A barbecue's bowl has an open drain in its floor, and a shallow round cap screens it from above. These legs hold the cap. Datum: two cast seats in the bowl, level with each other.

- Seats: centred 52 mm to either side of the drain's axis, each with an upright peg 7 mm high, 4 mm across at the top and 4.7 mm at the root.
- Drain: 66 mm across, its edge 7 mm below the seats; fat and air must pass freely.
- Cap: flat inside over a diameter of 90 mm. That face lies 24 mm above the seats.
- The owner lifts cap and legs out together by hand for cleaning.
- Hot fat, flame close by, washing-up.
- 20,000 sets a year.

I make both legs and the bridge between them from one strap, bent like a hat. It is stainless 304, 1.5 mm thick and 18 mm wide, which bears fat, heat and washing, and can be spot welded to the cap.

The upright sides stand 80 mm apart on their centrelines. That is outside the 66 mm drain, so they leave it open, and inside the cap's 90 mm flat, so the whole bridge lies against it. The overall height is the 24 mm asked for.

The feet turn outward and have 5.5 mm holes, 104 mm apart. Over pegs of 4.7 mm at the root, that is 0.4 mm of play all round: the cover drops on easily, can't slide off the drain, and needs no screw.

The part in OpenSCAD (millimetres):

```openscad
// Cover legs.

$fn = 96;

STRAP_T = 1.5;
STRAP_W = 18;
BEND_R = 2;
STRAP_END = 8;
LEGS_HALF = 40;
LEGS_H = 24;
LEGS_HOLE = 52;
PEG_HOLE = 5.5;

end = LEGS_HOLE + STRAP_END;
outer = LEGS_HALF + STRAP_T / 2;
inner = LEGS_HALF - STRAP_T / 2;
holes = [-LEGS_HOLE, LEGS_HOLE];
d = PEG_HOLE;
eps = 0.01;

// Strap shaped like a hat, with its feet on z = 0
top = [[-end, STRAP_T], [-outer, STRAP_T], [-outer, LEGS_H],
       [outer, LEGS_H], [outer, STRAP_T], [end, STRAP_T]];
bottom = [[end, 0], [inner, 0], [inner, LEGS_H - STRAP_T],
          [-inner, LEGS_H - STRAP_T], [-inner, 0], [-end, 0]];

// Waste outside a rounded corner that points to +x +y, with its tip at the origin
module corner_waste(r) {
    translate([-r, -r])
        difference() {
            square(r + eps);
            circle(r);
        }
}

module profile() {
    // Inside of the bends, then the outside
    difference() {
        offset(r = -BEND_R) offset(delta = BEND_R)
            polygon(concat(top, bottom));
        for (side = [0, 1])
            mirror([side, 0]) {
                translate([outer, LEGS_H])
                    corner_waste(BEND_R + STRAP_T);
                translate([inner, 0])
                    rotate(180)
                        corner_waste(BEND_R + STRAP_T);
            }
    }
}

module piece() {
    rotate([90, 0, 0])
        linear_extrude(STRAP_W, center = true)
            profile();
}

module pegs() {
    for (x = holes)
        translate([x, 0, 0])
            cylinder(h = 4 * STRAP_T, d = d, center = true);
}

difference() {
    piece();
    pegs();
}
```
